Front half of the planet carrier between two gear stages in a robot joint. z = 0 is the front face of its main bearing, rearward positive.

- Main bearing 30 x 37 x 4 mm, z = 0 to 4.
- The next stage's sun is fixed in its front: 16 teeth, module 0.6, shift +0.4, tips turned to 10.4 mm, z = -6.5 to 0.5. The sun must be free to centre itself between its planets.
- A motor bearing, 11 mm outside and 4 mm wide, sits in its rear from z = 0.8.
- Three 3 mm pins on a 9.6 mm radius start at z = 0 and continue into a cage that meets the carrier at z = 5. The cage has M2.5 threads on a 23.5 mm circle, midway between the pins.
- Room: a wall at z = -7; ring-gear teeth at 32.6 mm diameter from z = 4.
- 12.5 N m peak, 570 rpm, in grease. 1,500 a year.

Letting the sun centre itself rules out a second carrier bearing. The carrier runs in one narrow bearing, with the motor's bearing nested almost in the same plane, so it can tilt slightly and the sun follows its planets.

A 15 mm hub reaches forward over the sun. Its bore is broached to the sun's own teeth, so the 12.5 N m passes by form, and 2.3 mm of wall remains outside the spline. Behind it comes the 30 mm bearing seat, with a 31.5 mm collar as shoulder.

Each pin takes 12.5 / (3 x 0.0096) = 434 N, shared with the cage. Screw heads sink 2.7 mm into the front face, clear of the hub.

42CrMo4 expands with the bearing rings, so their light 0.01 mm grip holds when warm. The piece is turned, milled and broached. The pin holes are reamed through carrier and cage together, as three pressed pins allow no pitch error.

The part in FreeCAD (millimetres):

```python
"""Input carrier. It runs in one bearing, in the plane of the rotor's, so that the output sun can float between its planets.
Here z = 0 is the hub's front end, so the main bearing's front face lies at z = 6.5."""

import math
import FreeCAD as App
import Part
from FreeCAD import Vector

BOND = 0.05
PIN_GRIP = 0.03  # a ground pin in a hole from an undersize reamer, which runs through both plates of its carrier
SEAT_GRIP = 0.01  # k5 or N6, on the one ring of each bearing that is pressed
END_GAP = 0.3  # beside a bearing ring that floats
LEAD = 0.3  # lead-in chamfer
BREAK = 0.2  # broken edge
THREADS = {2: (0.4, 2.4), 2.5: (0.45, 2.9), 3: (0.5, 3.4), 4: (0.7, 4.5)}  # ISO metric: pitch, clearance hole
B6808 = (40, 52, 7)
B6706 = (30, 37, 4)
B694 = (4, 11, 4)
DOWEL_PROUD = 3.5
FLANGE_PROUD = 1
CAP_L = 6.5
RING2_L = 14
Z_FLANGE = DOWEL_PROUD
Z_CAP = Z_FLANGE + FLANGE_PROUD
Z_RING2 = Z_CAP + CAP_L
Z_HOUSING = Z_RING2 + RING2_L
PRESSURE_ANGLE = 20
SHIFT = 0.4  # + on the suns, - on planets and rings
MODULE1 = 0.4
SUN1 = 12
PLANET1 = 36
MODULE2 = 0.6
SUN2 = 16
BACKLASH2 = 0.025
PLANETS = 3
ORBIT1 = MODULE1 * (SUN1 + PLANET1) / 2
SPLINE2_D = 10.4
SPLINE_PLAY = 0.03
RING2_SPIGOT_L = 1.5
Z_BEARING_CAGE = Z_HOUSING + RING2_SPIGOT_L + BREAK
HOUSING_RECESS = Z_BEARING_CAGE + B6808[2] + END_GAP - Z_HOUSING
HOUSING_LIP_T = 1
Z_BEARING_CARRIER = Z_HOUSING + HOUSING_RECESS + HOUSING_LIP_T
CARRIER_HUB_D, CARRIER_HUB_L, CARRIER_COLLAR_D, CARRIER_T = 15, 6.5, 31.5, 5
PIN1_D = 3
CAGE1_SCREW = 2.5
CAGE1_PCD = 23.5
CAGE1_HEAD_D = 5
CAGE1_HEAD_DEPTH = 2.7
Z_CARRIER = Z_BEARING_CARRIER - CARRIER_HUB_L
Z_CAGE1 = Z_BEARING_CARRIER + CARRIER_T
Z_SUN1 = Z_CAGE1 - BREAK - B694[2]


def polar(radius, angle):
    return Vector(radius * math.cos(math.radians(angle)), radius * math.sin(math.radians(angle)), 0)


def bolt_circle(diameter, count, start=0):
    return [polar(diameter / 2, start + 360 * k / count) for k in range(count)]


def from_rear(points, z):
    """Places for holes that are drilled toward the output."""
    return [App.Placement(p + Vector(0, 0, z), App.Rotation()) for p in points]


def from_front(points, z):
    """Places for holes that are drilled rearward."""
    return [App.Placement(p + Vector(0, 0, z), App.Rotation(Vector(1, 0, 0), 180)) for p in points]


def holes(places, d, depth, mouth=0):
    tools = [Part.makeCylinder(d / 2, depth, Vector(0, 0, -depth))]
    if mouth:
        tools.append(Part.makeCone(d / 2, d / 2 + mouth, mouth, Vector(0, 0, -mouth)))
    return [tool.transformed(place.toMatrix()) for place in places for tool in tools]


def lathe_section(outside, inside):
    """Half section of a turned piece. Both lists run from front to rear, in corners (diameter, z, chamfer)."""
    corners = outside + inside[::-1]
    points = []
    for k, (d, z, *edge) in enumerate(corners):
        corner = Vector(d / 2, 0, z)
        if edge:
            for other in (corners[k - 1], corners[(k + 1) % len(corners)]):
                side = Vector(other[0] / 2, 0, other[1]) - corner
                side.normalize()
                points.append(corner + side * edge[0])
        else:
            points.append(corner)
    return Part.Face(Part.makePolygon(points + points[:1]))


def root_d(module, count, shift):
    return round(module * (count - 2.5 + 2 * shift), 3)


def involute_teeth(module, count, shift, thinning, diameters):
    """Teeth with one on +X. diameters: bottom of the gap, start and end of the flank, top of the tooth."""
    bottom, start, end, top = (d / 2 for d in diameters)
    alpha, pitch_r = math.radians(PRESSURE_ANGLE), module * count / 2
    base_r = pitch_r * math.cos(alpha)
    start = max(start, base_r)

    def half_angle(r):
        roll = math.acos(base_r / r)
        at_pitch = (math.pi / 2 + 2 * shift * math.tan(alpha)) / count - thinning / (2 * pitch_r)
        return math.degrees(at_pitch + math.tan(alpha) - alpha - math.tan(roll) + roll)

    def flank(points):
        curve = Part.BSplineCurve()
        curve.interpolate(points)
        return curve.toShape()

    radii = [start + (end - start) * k / 3 for k in range(4)]
    edges = []
    for k in range(count):
        at, step = 360 * k / count, 360 / count
        rising = [polar(r, at - half_angle(r)) for r in radii]
        falling = [polar(r, at + half_angle(r)) for r in radii[::-1]]
        edges += [
            flank(rising),
            Part.Arc(rising[-1], polar(top, at), falling[0]).toShape(),
            flank(falling),
            Part.Arc(falling[-1], polar(bottom, at + step / 2), polar(start, at + step - half_angle(start))).toShape(),
        ]
    return Part.Face(Part.Wire(edges))


def spline_bore(module, count):
    return math.floor(10 * (root_d(module, count, SHIFT) + 0.5 * module)) / 10


def spline_outline(module, count, backlash, major):
    """The broach for a sun's teeth, where their tips are turned down to a spline."""
    minor = spline_bore(module, count) + 0.1 * module
    return involute_teeth(module, count, SHIFT, backlash / 2 - SPLINE_PLAY, (minor, minor + 0.6 * module, major + BOND, major + BOND))


PIN1_HOLES = bolt_circle(2 * ORBIT1, PLANETS)
CAGE1_HOLES = bolt_circle(CAGE1_PCD, PLANETS, 180 / PLANETS)
CARRIER_L = CARRIER_HUB_L + CARRIER_T
CARRIER_COLLAR = CARRIER_HUB_L + B6706[2]
CARRIER_SEAT = Z_SUN1 - Z_CARRIER
CARRIER_PROFILE = (
    [(CARRIER_HUB_D, 0, LEAD), (CARRIER_HUB_D, CARRIER_HUB_L), (B6706[0] + SEAT_GRIP, CARRIER_HUB_L, LEAD), (B6706[0] + SEAT_GRIP, CARRIER_COLLAR),
     (CARRIER_COLLAR_D, CARRIER_COLLAR), (CARRIER_COLLAR_D, CARRIER_L, BREAK)],
    [(spline_bore(MODULE2, SUN2), 0, LEAD), (spline_bore(MODULE2, SUN2), CARRIER_SEAT), (B694[1] - SEAT_GRIP, CARRIER_SEAT), (B694[1] - SEAT_GRIP, CARRIER_L, LEAD)],
)

carrier = lathe_section(*CARRIER_PROFILE).revolve(Vector(0, 0, 0), Vector(0, 0, 1), 360)
carrier = carrier.cut(spline_outline(MODULE2, SUN2, BACKLASH2, SPLINE2_D).extrude(Vector(0, 0, CARRIER_SEAT)))
pin_places = from_rear(PIN1_HOLES, CARRIER_L)
carrier = carrier.cut(holes(pin_places, PIN1_D - PIN_GRIP, CARRIER_T, LEAD))
screw_places = from_front(CAGE1_HOLES, CARRIER_HUB_L)
carrier = carrier.cut(holes(screw_places, THREADS[CAGE1_SCREW][1], CARRIER_T))
carrier = carrier.cut(holes(screw_places, CAGE1_HEAD_D, CAGE1_HEAD_DEPTH))

result = carrier
Part.show(result)
```
